Two identical pads line the lowest cuff of a leg brace, one on each side of the calf. Each lies inside a nylon plate, 82 mm high. Seen from above, the plate's inner face is flat for 28 mm. It then curves forward at a radius of 49.5 mm, for about 31 mm, and backward at a radius of 29.5 mm, through 62 degrees.

On the outer side a tongue of the plate carries a hard buckle, which ends some 30 mm past that front curve. The same pad has to cover the leg there.

A self-adhesive hook-and-loop patch, 13 x 40 mm, on the plate's flat part holds the pad. It must peel off by hand for washing.

Together the two pads pass up to 183 N, fore or aft, into a calf in leggings. They get damp with sweat. We need 40 a year, plus spares.

The pad's main task is to keep hard edges off the leg, so it is larger than its plate all round. It is cut from 6 mm faced foam as a flat blank, about 120 x 100 mm, and shaped warm to the plate's curves. That needs no mould, and spares are quick to make.

Above and below, it overhangs the plate by 9 mm. Behind, it runs to 74 degrees, 12 past the plate's edge. In front it goes much further, 58 mm round the curve at the foam's mid-thickness, so that it lies under the whole buckle. The inner side doesn't need that length, but one shape then serves both sides.

A front of 49 mm would be too short: it would stop some 8 mm before the tip of the buckle's finger tab, and its rounded edge would lie level with the corners of the hard tongue. At 58 mm the pad ends about 1 mm past that tip, and its edge lies some 8 mm past those corners.

Corners of about 35 mm radius leave no points to curl up or dig in. The edge is bound, with its seam 4 mm in, on the side toward the plate. The flat middle stays plain for the hook-and-loop patch.

The part in CadQuery (millimetres):

```python
"""Lower calf pad.

X runs to the rear, Y along the leg from the plate's mid-height, and Z away from the leg. The plate's flat part reaches from X = -21 to 7.
The track is the plate's outer face, on which the strap lies, at Z = -8 there; the plate's inner face, which the pad touches, is 4.5 under it.
"""

import cadquery as cq
from math import cos, radians, sin, tan

HIGH, RADIUS, FRONT, CORNER, REAR, HOOK = 82, 54, 21, 34, 7, 7
DROP = 8
PLATE_T = 4.5
PAD_T, PAD_MARGIN, PAD_CORNER, PAD_PAST_HOOK, PAD_REAR_ANGLE, SEAM_INSET = 6, 9, 36, 60.5, 74, 4  # in front the pad ends just past the buckle's finger tab


def front_at(angle, h):
    """The point h over the track, so far round its front arc."""
    return -FRONT - (RADIUS + h) * sin(radians(angle)), -DROP - RADIUS + (RADIUS + h) * cos(radians(angle))


def rear_at(angle, h):
    return REAR + (CORNER + h) * sin(radians(angle)), -DROP - CORNER + (CORNER + h) * cos(radians(angle))


def band(h0, h1, wide):
    """What lies between two heights over the track, a quarter turn each way."""
    return (
        cq.Workplane("XZ")
        .moveTo(*front_at(90, h0))
        .threePointArc(front_at(45, h0), front_at(0, h0))
        .lineTo(*rear_at(0, h0))
        .threePointArc(rear_at(45, h0), rear_at(90, h0))
        .lineTo(*rear_at(90, h1))
        .threePointArc(rear_at(45, h1), rear_at(0, h1))
        .lineTo(*front_at(0, h1))
        .threePointArc(front_at(45, h1), front_at(90, h1))
        .close()
        .extrude(wide / 2, both=True)
    )


def wing_blank(x, side, radius, ref, length, half, corner):
    """A wing's round-ended outline, as it lies on the radius ref, cut square through the arc that starts at x."""
    span, corner = length / ref, min(corner, length - 0.5)
    quarter = [(length - corner + corner * sin(radians(a)), half - corner + corner * cos(radians(a))) for a in range(0, 91, 10)]
    wires = []
    for depth in ((radius - 12) * cos(span / 2), radius + 4):
        def at(s, y):
            u = depth * tan(s / ref - span / 2)
            return cq.Vector(x + side * (depth * sin(span / 2) + u * cos(span / 2)), y, -DROP - radius + depth * cos(span / 2) - u * sin(span / 2))

        top, bottom = [at(s, y) for s, y in quarter], [at(s, -y) for s, y in quarter[::-1]]
        arcs = [cq.Edge.makeSpline(p, parameters=list(range(len(p)))) for p in (top, bottom)]
        wires.append(cq.Wire.assembleEdges([
            cq.Edge.makeLine(at(0, half), top[0]),
            arcs[0],
            cq.Edge.makeLine(top[-1], bottom[0]),
            arcs[1],
            cq.Edge.makeLine(bottom[-1], at(0, -half)),
            cq.Edge.makeLine(at(0, -half), at(0, half)),
        ]))
    return cq.Workplane(obj=cq.Solid.makeLoft(wires, True))


def laid_outline(h, front, rear, half, corner):
    """All that lies square over and under an outline which is laid on the track at the height h."""
    return (
        cq.Workplane("XY", origin=(-FRONT, -half, -DROP - 12))
        .box(FRONT + REAR, 2 * half, 15, centered=False)
        .union(wing_blank(-FRONT, -1, RADIUS, RADIUS + h, front, half, corner))
        .union(wing_blank(REAR, 1, CORNER, CORNER + h, rear, half, corner))
    )


PAD_MIDDLE = -PLATE_T - PAD_T / 2


def pad_sizes(inset=0):
    """Front and rear length, half height and corner of a pad's blank."""
    return (
        (HOOK + PAD_PAST_HOOK) * (1 + PAD_MIDDLE / RADIUS) - inset,
        radians(PAD_REAR_ANGLE) * (CORNER + PAD_MIDDLE) - inset,
        HIGH / 2 + PAD_MARGIN - inset,
        PAD_CORNER - inset,
    )


# the seam of its bound edge
seam = (
    band(-PLATE_T - 0.25, 0, HIGH + 4 * PAD_MARGIN)
    .intersect(laid_outline(PAD_MIDDLE, *pad_sizes(SEAM_INSET - 0.25)))
    .cut(laid_outline(PAD_MIDDLE, *pad_sizes(SEAM_INSET + 0.25)))
)

cushion = (
    band(-PLATE_T - PAD_T, -PLATE_T, HIGH + 4 * PAD_MARGIN)
    .intersect(laid_outline(PAD_MIDDLE, *pad_sizes()))
    .cut(seam)
)

result = cushion
```
